- Seals the joint between a round cast barrel, which holds a servo motor, and the cover over the motor's tail.
- All sizes from the barrel's axis: the barrel's flat face runs from Ø122 to Ø148.
- The cover's rim bears from Ø139 to Ø148, and on a boss of R8.5 round each screw.
- Six M4 screws on a Ø136 circle, 60° apart.
- Tightened, the two faces stand 0.8 mm apart.
- Must keep out coolant splash and grinding dust (IP54 is the aim), and stand oil. The cover comes off for service.
- 200 needed each year.

This is a flat ring of nitrile, which stands oil and coolant. The sheet is 1 mm thick, so the 0.8 mm gap squeezes it by a fifth.

The outside is Ø148, flush with the barrel. The inside is Ø134, which covers the cover's narrow rim with 2.5 mm to spare.

The screws sit almost on that inner edge, so a plain ring would leave their holes open to the inside. Round each hole the ring grows an ear of R6. It leaves 3.75 mm of rubber both inside and outside the Ø4.5 hole, and ends at R62, still on the barrel's face.

At 200 a year it is laser cut, with no die to pay for.

CAD program (CadQuery, mm):

```python
"""Motor gasket."""

import cadquery as cq

GASKET = 1
CLEAR = {3: 3.4, 4: 4.5, 5: 5.5, 6: 6.6, 8: 9, 10: 11, 16: 18}

TUBE_R = 75
ELBOW_WALL = 7

# the opening, with a round lobe left standing around each screw
window = (
    cq.Workplane("XY")
    .circle(TUBE_R - ELBOW_WALL - 1)
    .extrude(GASKET)
    .cut(
        cq.Workplane("XY")
        .polarArray(TUBE_R - 7, 30, 360, 6)
        .circle(12 / 2)
        .extrude(GASKET)
    )
)

gasket = (
    cq.Workplane("XY")
    .circle(TUBE_R - 1)
    .extrude(GASKET)
    .cut(window)
    .polarArray(TUBE_R - 7, 30, 360, 6)
    .circle(CLEAR[4] / 2)
    .cutThruAll()
)

result = gasket
```
